The lid tops a hotel robot and holds its touchscreen. Datum: the robot's centre at the lid's rim, z up, y forward.

A ring rises inside the rim to z = 19.5, its outside 15.5 mm beyond the body's outline (490 x 556, corners R76, faces bowed 7). Four 50 mm wide straps, one at each side's middle, are bonded under the roof; their pads slope by 18.5 degrees and run 26 mm inward from 8.5 mm outside the outline.

The screen looks to the rear, tilted 25 degrees from level, centred at y = 43, z = 89. Its glass is 256 x 160 x 2 mm, on 2 mm tape, flush outside; the display behind is 228 x 140 x 9. A fisheye camera with an M16 barrel and a 40 mm speaker look forward. A 3 mm release rod enters in front at x = ±16, z = 5.5. A computer below reaches z = 52. Keep under z = 150. Guests press with 50 N; drinks get spilled. 600 a year.

A cover of 536 x 602 mm at 600 a year is work for vacuum forming: 3.5 mm ABS sheet, about 3 mm when formed, trimmed, routed and painted.

The rim stands 23 mm outside the body, so its inside stays 2.6 mm clear of the ring at the closest place. A shallow dome sheds spills and gives the straps their 18.5 degree slope. On it stands a wedge with its ridge about 130 mm up. Its rear slope carries the screen at 25 degrees, and its front slope, at 38, takes the camera and speaker.

The screen lies in a 4 mm recess, the sum of glass and tape, so it ends flush. The recess has 45 degree flanks that leave the mould freely. A 230.5 x 142.5 mm window passes the display with 1.25 mm to spare all round and leaves a land for the tape.

In front are a 16.25 mm camera hole, two groups of 3 mm holes for speaker and vent, and two 5 mm holes for the rod. The rim sweeps up by 19 mm at the rear.

Both groups of 3 mm holes face upward on the front slope, so with nothing behind them a drink that runs down it would wet the speaker and drip through the vent into the robot's electrics. After painting, a 33 mm disc of waterproof, breathable membrane is therefore bonded behind each group, which is 27 mm across; that leaves a bond 3 mm wide all round. The membrane is an acoustic grade, which lets the speaker be heard, and oil-repellent, since drinks with alcohol can wet a plain one. The 40 mm speaker reaches 3.5 mm past its disc all round, so its rim sticks to the ABS and doesn't hang on the membrane.

CAD program (CadQuery, mm):

```python
"""Lid."""

import math
import cadquery as cq

BODY = (490, 556, 76)
BOW = 7
WALL = 3
TIER_Z, TIER_H, TIER_PITCH = 310, 344, 389
LID_Z, LID_TOP = 1072, 48
LID_PROFILE = [(23, 0, 0), (21.8, 24, 10), (-50, LID_TOP, 60)]
LIP_Y, LIP_RISE = -225, 19  # the rim sweeps up toward the rear
RIDGE_Y, RIDGE_Z, RIDGE_W, RIDGE_R = 132, 130, 304, 12
SCREEN_SLOPE, BROW_SLOPE, CHEEK_LEAN = 25, 38, 18
GLASS = (256, 160)
GLASS_R = 6
SCREEN_FROM_RIDGE, RECESS = 98, 4
SIDES = (1, -1)
PLATE_T = 3
FRAME_HALF = 166.5
PLATE_OUT = FRAME_HALF + PLATE_T
LOCK = (26, 26, 34)
LOCK_AT = (16, 208)
KNOB_NECK = 4
ROD_HOLE = 5
ROD_Z = PLATE_OUT + LOCK[2] + KNOB_NECK - 1
LCD = (228, 140, 9)
LID_WINDOW = (LCD[0] + 2.5, LCD[1] + 2.5, 3.5)
FISHEYE_HOLE = 16.25
GRILLE_X = 70
GRILLE_HOLE = 3
GRILLE_PITCH = 6


def sind(angle):
    return math.sin(math.radians(angle))


def cosd(angle):
    return math.cos(math.radians(angle))


def tand(angle):
    return math.tan(math.radians(angle))


def polar(radius, angle, about=(0, 0)):
    return (about[0] + radius * cosd(angle), about[1] + radius * sind(angle))


def bows(plan):
    """Centre of a plan's corner, and the radii of its side and end faces less the corner's."""
    width, length, corner = plan
    x, y = width / 2 - corner - BOW, length / 2 - corner - BOW
    return x, y, (y * y + BOW * BOW) / (2 * BOW), (x * x + BOW * BOW) / (2 * BOW)


def arcs(plan, offset=0):
    """Centre, radius, start and end angle of each arc of a plan, counterclockwise."""
    x, y, side, end = bows(plan)
    r = plan[2] + offset
    a = math.degrees(math.asin(y / side))
    b = math.degrees(math.acos(x / end))
    half = [
        ((x + BOW - side, 0), side + r, -a, a),
        ((x, y), r, a, b),
        ((0, y + BOW - end), end + r, b, 180 - b),
        ((-x, y), r, 180 - b, 180 - a),
    ]
    return half + [((-cx, -cy), radius, start + 180, stop + 180) for (cx, cy), radius, start, stop in half]


def outline(plan, offset=0, z=0):
    """Four bowed faces and four round corners."""
    rows = arcs(plan, offset)
    centre, radius, start, _ = rows[0]
    sketch = cq.Workplane("XY", origin=(0, 0, z)).moveTo(*polar(radius, start, centre))
    for centre, radius, start, end in rows:
        sketch = sketch.threePointArc(polar(radius, (start + end) / 2, centre), polar(radius, end, centre))
    return sketch.close()


def rounded(corners):
    """A sketch through corners (x, y) or (x, y, radius)."""
    points = [c[:2] for c in corners]
    sketch = cq.Sketch().polygon([*points, points[0]])
    for x, y, *radius in corners:
        if radius and radius[0]:
            sketch = sketch.vertices(cq.selectors.NearestToPointSelector((x, y, 0))).fillet(radius[0]).reset()
    return sketch


def rounded_rect(width, height, radius):
    return cq.Sketch().rect(width, height).vertices().fillet(radius).reset()


def inset(profile, wall, past):
    """The profile one wall further in, run on past its rim."""
    points = [cq.Vector(o, z) for o, z, _ in profile]
    runs = [(b - a).normalized() for a, b in zip(points, points[1:])] + [cq.Vector(-1, 0)]
    inward = [cq.Vector(-run.y, run.x) for run in runs]
    rim = points[0] + inward[0] * wall
    rim = rim + runs[0] * ((points[0].y - past - rim.y) / runs[0].y)
    rows = [(rim.x, rim.y, 0)]
    for point, row, a, b in zip(points[1:], profile[1:], inward, inward[1:]):
        corner = point + (a + b) * (wall / (1 + a.dot(b)))
        rows.append((corner.x, corner.y, row[2] - wall))
    return rows


def swept(plan, corners):
    """A section of (offset, height, radius) corners, turned round each arc of a plan."""
    section = rounded(corners)
    ring = cq.Workplane("XY")
    for centre, radius, start, end in arcs(plan):
        plane = cq.Plane(
            origin=(*polar(radius, start, centre), 0),
            xDir=(cosd(start), sind(start), 0),
            normal=(sind(start), -cosd(start), 0),
        )
        ring = ring.union(
            cq.Workplane(plane).placeSketch(section).revolve(end - start, (-radius, 0, 0), (-radius, 1, 0))
        )
    return ring


def tub(plan, profile, wall=0, past=0):
    """The solid under a profile; with a wall, the room inside it."""
    rows = inset(profile, wall, past)
    core = 6 - plan[2]
    bottom, top = rows[0][1], rows[-1][1]
    ring = swept(plan, [*rows, (core, top), (core, bottom)])
    return ring.union(outline(plan, core, bottom).extrude(top - bottom))


def slope_plane(angle, along):
    """A plane tilted about the ridge, its origin moved along the slope."""
    return cq.Plane(
        origin=(0, RIDGE_Y + along * cosd(angle), RIDGE_Z + along * sind(angle)),
        xDir=(1, 0, 0),
        normal=(0, -sind(angle), cosd(angle)),
    )


def beyond(plane, offset=0):
    """A block that covers everything on the outer side of a plane."""
    return cq.Workplane(plane).workplane(offset=offset).rect(1200, 1200).extrude(400)


SCREEN_PLANE = slope_plane(SCREEN_SLOPE, -SCREEN_FROM_RIDGE)
BROW_PLANE = slope_plane(-BROW_SLOPE, 60)
CHEEK_PLANES = [
    cq.Plane(origin=(s * RIDGE_W / 2, 0, RIDGE_Z), xDir=(0, 1, 0), normal=(s * cosd(CHEEK_LEAN), 0, sind(CHEEK_LEAN)))
    for s in SIDES
]


def lid_body(wall=0, past=0):
    """A shallow dome with a hipped wedge; the screen lies in a recess of the rear slope."""
    foot = LID_TOP - 24
    wedge = cq.Workplane("XY", origin=(0, RIDGE_Y - 40, foot)).box(400, 400, 150, centered=(True, True, False))
    for face in [SCREEN_PLANE, BROW_PLANE, *CHEEK_PLANES]:
        wedge = wedge.cut(beyond(face, -wall))
    wedge = wedge.edges("not <Z").fillet(RIDGE_R - wall)
    wedge = wedge.intersect(outline(BODY, -wall, foot).extrude(150))

    spread = 2 * wall * tand(45 / 2) + 1
    recess = (
        cq.Workplane(SCREEN_PLANE)
        .workplane(offset=-RECESS - wall)
        .placeSketch(rounded_rect(GLASS[0] + spread, GLASS[1] + spread, GLASS_R + spread / 2))
        .extrude(RECESS + 1, taper=-45)
    )
    lid = tub(BODY, LID_PROFILE, wall, past).union(wedge).cut(recess)
    slope = (
        lid.faces(cq.selectors.ParallelDirSelector(SCREEN_PLANE.zDir))
        .filter(lambda face: len(face.innerWires()) > 0)
        .val()
    )
    return lid.newObject(slope.innerWires()[0].Edges()).fillet(2 * WALL - wall)


GRILLE = [
    polar(ring * GRILLE_PITCH, 60 * k / max(ring, 1), (s * GRILLE_X, 0))
    for s in SIDES
    for ring in range(3)
    for k in range(max(6 * ring, 1))
]
BROW_HOLES = [(FISHEYE_HOLE, [(0, 0)]), (GRILLE_HOLE, GRILLE)]

UPPER_ROD_Z = TIER_Z + TIER_H / 2 + TIER_PITCH + ROD_Z
LIP_ANGLE = math.degrees(math.atan(LIP_RISE / (BODY[1] / 2 + LID_PROFILE[0][0] + LIP_Y)))
LIP_PLANE = cq.Plane(origin=(0, LIP_Y, 0), xDir=(1, 0, 0), normal=(0, -sind(LIP_ANGLE), -cosd(LIP_ANGLE)))


def make_lid():
    lid = lid_body().cut(lid_body(WALL, 1)).cut(beyond(LIP_PLANE))

    # the display's back passes here
    window = cq.Workplane(SCREEN_PLANE).placeSketch(rounded_rect(*LID_WINDOW)).extrude(-RECESS - 2 * WALL)
    lid = lid.cut(window)

    # fisheye camera, speaker grille and vent; a 33 mm membrane behind each group of small holes keeps spills out
    for d, places in BROW_HOLES:
        lid = lid.cut(cq.Workplane(BROW_PLANE).pushPoints(places).circle(d / 2).extrude(-2 * WALL))

    # the release rod's holes
    rods = (
        cq.Workplane("XZ", origin=(0, BODY[1] / 2 + LID_PROFILE[0][0], UPPER_ROD_Z - LID_Z))
        .pushPoints([(s * LOCK_AT[0], 0) for s in SIDES])
        .circle(ROD_HOLE / 2)
        .extrude(2 * WALL)
    )
    return lid.cut(rods)


result = make_lid()
```
